A glowing line shall show customers where to pull a robot's door. The door itself may hold no wires.

Interfaces, from the door's backing plate forward and from the edge of the cut-out inward:
- The cut-out in the skin is 270 mm wide at the door's top edge and 36 mm high, with ends at 41 degrees and 90 mm radii at the bottom.
- A finger cup stands 3.6 mm inside it. The line must fit between the two.
- LEDs on the fixed frame shine through 21 holes of 3 mm in the plate, on a line 1.8 mm inside the cut-out.
- The skin's face is 22 mm forward at the middle, bowed back with a radius of 2,700 mm. Along the door's top its front edge is rounded at 6 mm.
- Light should leave only at the front. Fingers brush past it.
- One per robot, 50 a year.

The light has to travel 22 mm from plate to face, so the part is a light guide: a strip of clear acrylic standing on edge. Light enters its rear edge at the holes and leaves at the front edge.

At 3 mm thick it matches the holes and leaves 0.3 mm to the skin and to the cup. Its middle then runs exactly over the row of holes.

Laser cutting leaves acrylic edges clear, which the rear edge needs to let the light in; a sawn edge would have to be polished. The front edge is then rubbed matt with 320 grit paper: left clear, it would show 21 dots and no line. It follows the bow of the door and is flush with the skin, except at its two ends.

There the skin is rounded at 6 mm, and square corners on the strip would stand about 2.7 mm out of the round, where fingers pass. The strip climbs at 41 degrees there, so the skin's round takes up 6 / sin 41° = 9 mm of its length. Both front corners are therefore rounded at 9 mm in the laser's outline; at 6 mm they would still stand out by about 0.7 mm. The last few millimetres of the strip lie below the skin beside them.

The finger cup's front edge is square along the door's top, and its ends stand about 2.4 mm out of the same round. The cup's designer is asked to round that edge at 6 mm.

The strip has a flat of 120 mm. On each side it is bent warm by 41 degrees and ends in a 16.5 mm leg just below the door's top edge. The inner bend radius is 86.7 mm, 29 times the thickness, so the acrylic is hardly strained. The strip is bonded to the plate by its rear edge, between the holes. Its sides stay free of glue: the air beside them keeps the light in.

The model, in build123d:

```python
"""Grip light. A clear rib round the finger scoop. The LEDs on the frame shine into its rear edge through the door plate's row of holes.

z points forward, and the plate's front is at z = -24; y points up the door, and its top edge is at y = 330."""

import functools
import math
from build123d import *

LIP, LEAN = (-425, 358), 14
ARCH = [(LIP[0] + (z - LIP[1]) * math.tan(math.radians(LEAN)), z) for z in (300, 400, 500, 600, 680, 745)]
ARCH += [(-302, 823), (-255, 898), (-192, 947), (-116, 974), (-40, 981)]
ARCH += [(50, 974), (140, 942), (205, 872), (239, 762), (250, 620), (250, 520), (250, 410), (250, 300)]
CROWN_R = 2700
DOOR_U = [(0, 40), (55, 44), (112, 63), (156, 96), (186, 138), (206, 190), (219, 258), (226, 330)]
DOOR_TOP = DOOR_U[-1][1]
DOOR_FACE = 2
DOOR_RIM = 24
SCOOP_W = 270
SCOOP_H = 36
SCOOP_R = 90
SCOOP_ANGLE = 41
LIGHT_T = 3
LIGHT_GAP = 0.3
X = Vector(1, 0, 0)
Y = Vector(0, 1, 0)


def outline(*corners):
    """A face through corners (x, y) or (x, y, radius)."""
    edges, ends = [], []
    for before, corner, after in zip(corners[-1:] + corners[:-1], corners, corners[1:] + corners[:1]):
        at, radius = Vector(corner[:2]), sum(corner[2:])
        back, on = ((Vector(p[:2]) - at).normalized() for p in (before, after))
        half = math.radians(back.get_angle(on)) / 2
        reach = radius / math.tan(half)
        ends.append((at + back * reach, at + on * reach))
        if radius:
            edges.append(Edge.make_three_point_arc(ends[-1][0], at + (back + on).normalized() * (radius / math.sin(half) - radius), ends[-1][1]))
    edges += [Edge.make_line(a[1], b[0]) for a, b in zip(ends, ends[1:] + ends[:1]) if (a[1] - b[0]).length > 1e-6]
    return upward(Face(Wire(edges)))


def upward(face):
    return face if face.normal_at().Z > 0 else -face


def oblong(xs, ys, radius=0):
    return outline((xs[0], ys[0], radius), (xs[1], ys[0], radius), (xs[1], ys[1], radius), (xs[0], ys[1], radius))


def span(size, middle=0):
    return middle - size / 2, middle + size / 2


def pad(face, levels, plane=Plane.XY, mode=Mode.ADD):
    """Sketches a face on a plane and extrudes it from one level to the other."""
    with BuildSketch(plane.offset(min(levels)), mode=Mode.PRIVATE) as sketch:
        add(face)
    extrude(sketch.sketch, abs(levels[1] - levels[0]), dir=plane.z_dir, mode=mode)


def block(xs, ys, zs, radius=0, mode=Mode.ADD):
    pad(oblong(xs, ys, radius), zs, mode=mode)


def edge(at, out, toward):
    """Where a bend starts: the middle of a sheet's edge on the inside of the bend, the way out of the sheet and the way it folds."""
    return Plane(at, x_dir=Vector(out).cross(Vector(toward)), z_dir=toward)


def folded(start, angle, radius):
    return Plane(start.location * Pos(0, 0, radius) * Rot(angle, 0, 0) * Pos(0, 0, -radius))


def flange(start, width, t, leg, angle=90, radius=None, corner=3):
    """Adds a bend and its leg (a length or a face), and returns the plane of the leg's inner face."""
    radius = radius or t
    section = Face(Wire.make_polygon([start.from_local_coords((x * width / 2, 0, z)) for x, z in ((-1, 0), (1, 0), (1, -t), (-1, -t))]))
    revolve(section, Axis(start.origin + start.z_dir * radius, start.x_dir), angle)
    plane = folded(start, angle, radius)
    if not isinstance(leg, Face):
        leg = outline((-width / 2, 0), (width / 2, 0), (width / 2, leg, corner), (-width / 2, leg, corner))
    pad(leg, (-t, 0), plane)
    return plane


FRONT = Plane(Location((0, *LIP), (90 - LEAN, 0, 0)))


def beside(points, inset, count):
    """Even points on a curve that runs inset to the left of a spline."""
    guide = Edge.make_spline([Vector(p) for p in points])
    return [guide @ (k / count) + (guide % (k / count)).rotate(Axis.Z, 90) * inset for k in range(count + 1)]


def bow(points, *corners):
    closing = [points[-1], *corners, points[0]]
    return Wire([Edge.make_spline(points, parameters=list(range(len(points)))), *map(Edge.make_line, closing, closing[1:])])


@functools.cache
def crown(inset):
    """The robot's crowned side profile, which the door's face follows."""
    return Solid.make_loft([Plane.YZ.offset(x) * bow(beside(ARCH, -inset - x * x / (2 * CROWN_R), 30)) for x in (-300, 0, 300)])


def scoop(inset, over=0):
    """The finger scoop in the door's top edge."""
    slope = math.radians(SCOOP_ANGLE)
    foot, low = SCOOP_W / 2 - SCOOP_H / math.tan(slope) - inset * math.tan(slope / 2), DOOR_TOP - SCOOP_H + inset
    half = foot + (DOOR_TOP + over - low) / math.tan(slope)
    return outline((-half, DOOR_TOP + over), (-foot, low, SCOOP_R - inset), (foot, low, SCOOP_R - inset), (half, DOOR_TOP + over))


RIB_R, RIB_TOP = SCOOP_R - LIGHT_GAP - LIGHT_T, DOOR_TOP - SCOOP_H + LIGHT_GAP + LIGHT_T
RIB_FLAT, RIB_LEG = scoop(0).edges().sort_by(Axis.Y)[0].length, 16.5
RIB_CORNER_R = 9  # the strip meets the skin's 6 mm round at 41 degrees

with BuildPart() as rib:
    block(span(RIB_FLAT), (RIB_TOP - LIGHT_T, RIB_TOP), (-DOOR_RIM, 0))
    for s in (1, -1):
        flange(edge((s * RIB_FLAT / 2, RIB_TOP, -DOOR_RIM / 2), X * s, Y), DOOR_RIM, LIGHT_T, RIB_LEG, SCOOP_ANGLE, RIB_R, 0)
    add(crown(DOOR_FACE).moved(FRONT.location.inverse()), mode=Mode.INTERSECT)
    ends = rib.faces().sort_by(Axis.X)
    fillet([end.edges().sort_by(Axis.Z)[-1] for end in (ends[0], ends[-1])], RIB_CORNER_R)

result = rib.part
```
